The job is a sliding stem that carries a suction cup and gives way by 5 mm when the cup lands on a part. Zero is the underside of the holder it slides in; up is positive. The holder has a 14 mm bore that ends 36 mm up, where a 4.5 mm hole brings the vacuum. A hardened pin, 4 mm in diameter and 30 long, crosses the bore 5 mm up and runs in two slots of the holder. It must be fast in your part, to keep it from turning and dropping.

A coil spring, 21 mm inside and 24 outside, fills the 15 mm below zero. The cup has an M5 stud 5 mm long and seats at −36. Vacuum of −0.7 bar has to pass from the bore to the cup. A neighbouring tool turns close by, so stay within a 30 mm radius. Parts weigh up to 450 g. We build 120 a year.

Everything here is round about one axis, so it is turned from 303 stainless bar and blackened. The stem is 13.97 mm in diameter, 0.03 under the bore, so it slides without much air leaking past. It reaches 31 mm up at rest and so has its 5 mm to rise.

The pin is pressed into a reamed 3.98 mm hole. It crosses the air path, so the stem's bore is 6.8 mm there and leaves 1.4 mm free on each side of the pin. Below, the bore narrows to 4.2 mm and ends in an M5 thread for the cup.

The spring stands on a disc at −15, round a 20 mm spigot that centres it. The spigot ends at −6, so 1 mm remains when the plunger is fully up. The disc has two steps, 38 and 40 mm in diameter.

CAD program (CadQuery, mm):

```python
"""Pickup plunger. z is the height above the floor; the brief's zero, the holder's underside, lies at z = 1151."""

import cadquery as cq

LEAD_IN = 0.5

TOOL_COLLAR_Z = (1151, 1164)
CUP_Z, DISC_Z, PLUNGER_TOP, PICKUP_TRAVEL = 1115, (1119, 1127, 1136), 1182, 5
STEM_D = 14
STEM_BORE = 6.8
CROSS_PIN_HOLE = 3.98
CROSS_PIN_Z = 1156
PLAY = 0.03

(low, middle, high), spigot, r, floor = DISC_Z, TOOL_COLLAR_Z[0] - PICKUP_TRAVEL - 1, (STEM_D - PLAY) / 2, CROSS_PIN_Z - 6
plunger = (
    cq.Workplane("XZ")
    .polyline([
        (2.5, CUP_Z), (7, CUP_Z), (7, low), (20, low), (20, middle), (19, middle), (19, high), (10, high), (10, spigot), (r, spigot),
        (r, PLUNGER_TOP - LEAD_IN), (r - LEAD_IN, PLUNGER_TOP), (STEM_BORE / 2, PLUNGER_TOP), (STEM_BORE / 2, floor), (2.1, floor), (2.1, CUP_Z + 8),
        (2.5, CUP_Z + 8),
    ])
    .close()
    .revolve(360, (0, 0), (0, 1))
)
cross_pin_hole = cq.Workplane("XZ", origin=(0, 0, CROSS_PIN_Z)).circle(CROSS_PIN_HOLE / 2).extrude(STEM_D, both=True)
plunger = plunger.cut(cross_pin_hole)  # the air passes on both sides of the pin

result = plunger
```
